The upper half of a box clasp sits on the lid's front rail and carries a swinging U-shaped loop. Datum: middle of the rail's lower edge, on its front face; x along, y up, z outward.

- The rail is 9 mm thick. It has two 5.1 mm holes at x = ±11, y = 7.5, widened from inside to 8.5 mm for 3 mm of depth.
- The loop's legs are 5 mm wide with inner faces at x = ±18. Shut, they hang down at z = 1.5 to 5.5 and must come to rest there.
- The loop turns about x at y = 10.5, z = 3.5, on two coiled spring pins, 2.2 mm across when free. They reach 5 mm inward from the legs and should turn stiffly, so that the loop stays where it is left.
- The part must stay above y = 0.
- Pull through the pins: 25 N downward.
- No fasteners visible from the front; bright finish that stands handling.
- 20,000 a year.

Posts, pivot bosses and a polished face in one small piece call for a zinc die casting, chromed after polishing.

The block is 35.4 mm wide, leaving 0.3 mm beside each leg, and 5.5 mm thick, so it ends flush with the loop. A 1 mm flange, 46 mm wide, runs behind the legs. Two pads on it rise to z = 1.5 and stop the shut loop.

Pivot holes of 2.05 mm squeeze the 2.2 mm pins, which gives the drag. They are drilled 5 mm deep into solid bosses.

Two 5 mm posts fill the rail's holes and are tapped M2.5 from behind, so no screw shows in front. They are 5.8 mm long in 6 mm of rail: a washer nips the rail by 0.2 mm and then seats on the post. At 25 N each bears with 12.5 N / (5 x 5.8 mm) = 0.4 MPa.

The back is cored to a 1.5 mm face. Draft is 1.5 degrees outside and 3 degrees in the core.

CAD program (FreeCAD, mm):

```python
"""Clasp plate."""

import FreeCAD as App
import Part
from FreeCAD import Vector
from math import copysign, cos, radians, sin, tan

WALL = 9
CLASP_W, CLASP_T, FLANGE_T = 46, 5.5, 1
LOOP_BAR, LOOP_T, LOOP_PLAY = 5, 4, 0.3
BLOCK_W, BLOCK_H, BLOCK_GAP = CLASP_W - 2 * (LOOP_BAR + LOOP_PLAY), 12.5, 0.15
CORNER_R = 0.6
EDGE_R = 0.3
DRAFT, CORE_DRAFT = 1.5, 3
FACE_T, RIM_T, POCKET_R, ROOT_R = 1.5, 1.5, 0.8, 0.4
REST_D, REST_Y = 3, 2.5  # pads on the plate's flange that stop the shut loop
LOOP_Z = CLASP_T - LOOP_T
POST_D = 5
POST_X = 11
POST_Y = 7.5
RECESS_DEPTH = 3
NIP = 0.2
POST_L = WALL - RECESS_DEPTH - NIP
POST_THREAD, POST_TAP_DRILL, POST_TAP_DEPTH, POST_DRILL_DEPTH = 2.5, 2.05, 6, 7.5  # M2.5
PIN_D = 2
PIN_RUN = 2.05
PIN_DEPTH = 5
PIVOT_Y, PIVOT_Z = BLOCK_H - LOOP_T / 2, CLASP_T - LOOP_T / 2
POINT_ANGLE = 31
DRILL_POINT = tan(radians(POINT_ANGLE))


def drill(d, depth):
    """The hole that a twist drill leaves, from the origin towards -z."""
    profile = Part.makePolygon(
        [
            Vector(0, 0, 0),
            Vector(0, 0, -depth - d / 2 * DRILL_POINT),
            Vector(d / 2, 0, -depth),
            Vector(d / 2, 0, 0),
            Vector(0, 0, 0),
        ]
    )
    return Part.Face(profile).revolve(Vector(0, 0, 0), Vector(0, 0, 1), 360)


def outline(arcs, inset, z):
    """A closed wire of arcs (x, y, radius, start, sweep) with lines between them, moved inwards by inset."""
    points = []
    for x, y, r, start, sweep in arcs:
        r -= copysign(inset, sweep)
        angles = [radians(start + sweep * part) for part in (0, 0.5, 1)]
        points.append([Vector(x + r * cos(a), y + r * sin(a), z) for a in angles])
    edges = []
    for arc, following in zip(points, points[1:] + points[:1]):
        edges.append(Part.Arc(*arc).toShape())
        edges.append(Part.LineSegment(arc[2], following[0]).toShape())
    return Part.Wire(edges)


def drafted(arcs, height, draft):
    """A solid on the outline of the arcs that narrows along z."""
    return Part.makeLoft([outline(arcs, 0, 0), outline(arcs, height * tan(radians(draft)), height)], True, True)


def fillet_top(solid, height, radius):
    return solid.makeFillet(radius, [e for e in solid.Edges if e.CenterOfMass.z > height - 0.01])


def drafted_slab(width, thickness):
    """A slab with rounded corners, as high as the block, that narrows outwards, along z."""
    x, low, high = width / 2 - CORNER_R, BLOCK_GAP + CORNER_R, BLOCK_H - CORNER_R
    arcs = [
        (-x, low, CORNER_R, 180, 90),
        (x, low, CORNER_R, 270, 90),
        (x, high, CORNER_R, 0, 90),
        (-x, high, CORNER_R, 90, 90),
    ]
    return drafted(arcs, thickness, DRAFT)


def core():
    """The pocket in the block's back, which leaves the posts and the ribs for the pins."""
    side, bottom, top = BLOCK_W / 2 - RIM_T, BLOCK_GAP + RIM_T, BLOCK_H - RIM_T
    rib_y = PIVOT_Y - PIN_D
    inner, outer = POST_X - POST_D / 2, POST_X + POST_D / 2
    r = POCKET_R
    arcs = [
        (-side + r, bottom + r, r, 180, 90),
        (side - r, bottom + r, r, 270, 90),
        (side - r, rib_y - r, r, 0, 90),
        (outer + r, rib_y - r, r, 90, 90),
        (POST_X, POST_Y, POST_D / 2, 0, -180),
        (inner - r, top - r, r, 0, 90),
        (-inner + r, top - r, r, 90, 90),
        (-POST_X, POST_Y, POST_D / 2, 0, -180),
        (-outer - r, rib_y - r, r, 0, 90),
        (-side + r, rib_y - r, r, 90, 90),
    ]
    depth = CLASP_T - FACE_T
    return fillet_top(drafted(arcs, depth, CORE_DRAFT), depth, ROOT_R)


def plate_casting():
    """A flanged block with two posts behind it, cored out round the posts and the ribs."""
    block = fillet_top(drafted_slab(BLOCK_W, CLASP_T), CLASP_T, EDGE_R)
    plate = block.fuse(drafted_slab(CLASP_W, FLANGE_T)).removeSplitter().cut(core())
    height = LOOP_Z - FLANGE_T
    for side in (-1, 1):
        post = Part.makeCone(
            POST_D / 2 - POST_L * tan(radians(DRAFT)), POST_D / 2, POST_L, Vector(side * POST_X, POST_Y, -POST_L)
        )
        rest = Part.makeCone(
            REST_D / 2, REST_D / 2 - height, height, Vector(side * (CLASP_W - LOOP_BAR) / 2, REST_Y, FLANGE_T)
        )
        plate = plate.fuse(post).fuse(rest)
    return plate.removeSplitter()


def with_tapped_posts(casting):
    tap_drill = drill(POST_TAP_DRILL, POST_DRILL_DEPTH).rotated(Vector(0, 0, 0), Vector(1, 0, 0), 180)
    thread = Part.makeCylinder(POST_THREAD / 2, POST_TAP_DEPTH)
    for x in (-POST_X, POST_X):
        end = Vector(x, POST_Y, -POST_L)
        casting = casting.cut(tap_drill.translated(end)).cut(thread.translated(end))
    return casting


plate = with_tapped_posts(plate_casting())
for side in (-1, 1):
    pin_hole = drill(PIN_RUN, PIN_DEPTH).rotated(Vector(0, 0, 0), Vector(0, 1, 0), side * 90)
    plate = plate.cut(pin_hole.translated(Vector(side * BLOCK_W / 2, PIVOT_Y, PIVOT_Z)))

result = plate
Part.show(result)
```
